The lid of a motor's terminal box is taken off for wiring and has to seal against splashed coolant each time it goes back. In the plane of the joint, measured from its middle, the box is 115 x 130 mm with walls about 3.5 mm thick. Four M5 screws stand at (±51.5, ±58.5), each in a stop 8 mm across that keeps lid and base 1.2 mm apart; these corners are open to the wet. The room inside steps in round them, to 43 mm from the middle across the box and 49.5 mm along it. The seal must not fall out or be lost when the lid is off. The box reaches 91 °C, or 98 °C at the overheating trip. Order quantity: 2,000 a year.

The screw corners are wet, so the seal has to pass inside the screws. I let its outer edge step in to 46.5 mm across and 53 mm along, which clears the stops by nearly 1 mm, and keep a land about 3.5 mm wide all round, as wide as the walls beneath.

It is cut in one piece from 1.5 mm sheet on a steel-rule die. The stops squeeze it to 1.2 mm, a fifth, so it isn't crushed however often the lid is screwed down. An adhesive back keeps it on the lid.

Nitrile rubber resists oil and coolant and costs less than fluororubber. At 91 °C it is usable but near its limit, so I treat the gasket as a wearing part.

The model, in CadQuery:

```python
"""Lid gasket. It runs inside the four screws, and sticks to the lid by its adhesive back."""

from math import cos, radians
import cadquery as cq

BOX_W = 115
BOX_L = 122
BOX_WALL = 3.5
GASKET_T = 1.5
GASKET_LAND = 3.5
JOINT_SLOPE = 20
LID_SCREW_X, LID_SCREW_Y, RECESS_R, RECESS_WALL = 51.5, 55, 6, 2.5
STRETCH = 1 / cos(radians(JOINT_SLOPE))  # lengths along the joint against lengths in plan


def stepped_corners(inset, step, radii):
    """An outline that steps in round the four screws, as (x, y, radius) on the joint."""
    x, y = BOX_W / 2 - inset, (BOX_L / 2 - inset) * STRETCH
    u, v = LID_SCREW_X - step, (LID_SCREW_Y - step) * STRETCH
    quarter = [(x, v, radii[0]), (u, v, radii[1]), (u, y, radii[0])]
    half = quarter + [(-a, b, r) for a, b, r in quarter[::-1]]
    return half + [(-a, -b, r) for a, b, r in half]


def room_corners(inset=0):
    return stepped_corners(BOX_WALL + inset, RECESS_R + RECESS_WALL + inset, (2, 8))


def rounded_polygon(corners, height):
    body = cq.Workplane("XY").polyline([corner[:2] for corner in corners]).close().extrude(height)
    for x, y, radius in corners:
        corner_edge = cq.selectors.NearestToPointSelector((x, y, height / 2))
        body = body.edges("|Z").edges(corner_edge).fillet(radius)
    return body


LID_GASKET_CORNERS = stepped_corners(0, RECESS_R + RECESS_WALL - GASKET_LAND, (1, 8 - GASKET_LAND))

result = rounded_polygon(LID_GASKET_CORNERS, GASKET_T).cut(rounded_polygon(room_corners(), GASKET_T))
```
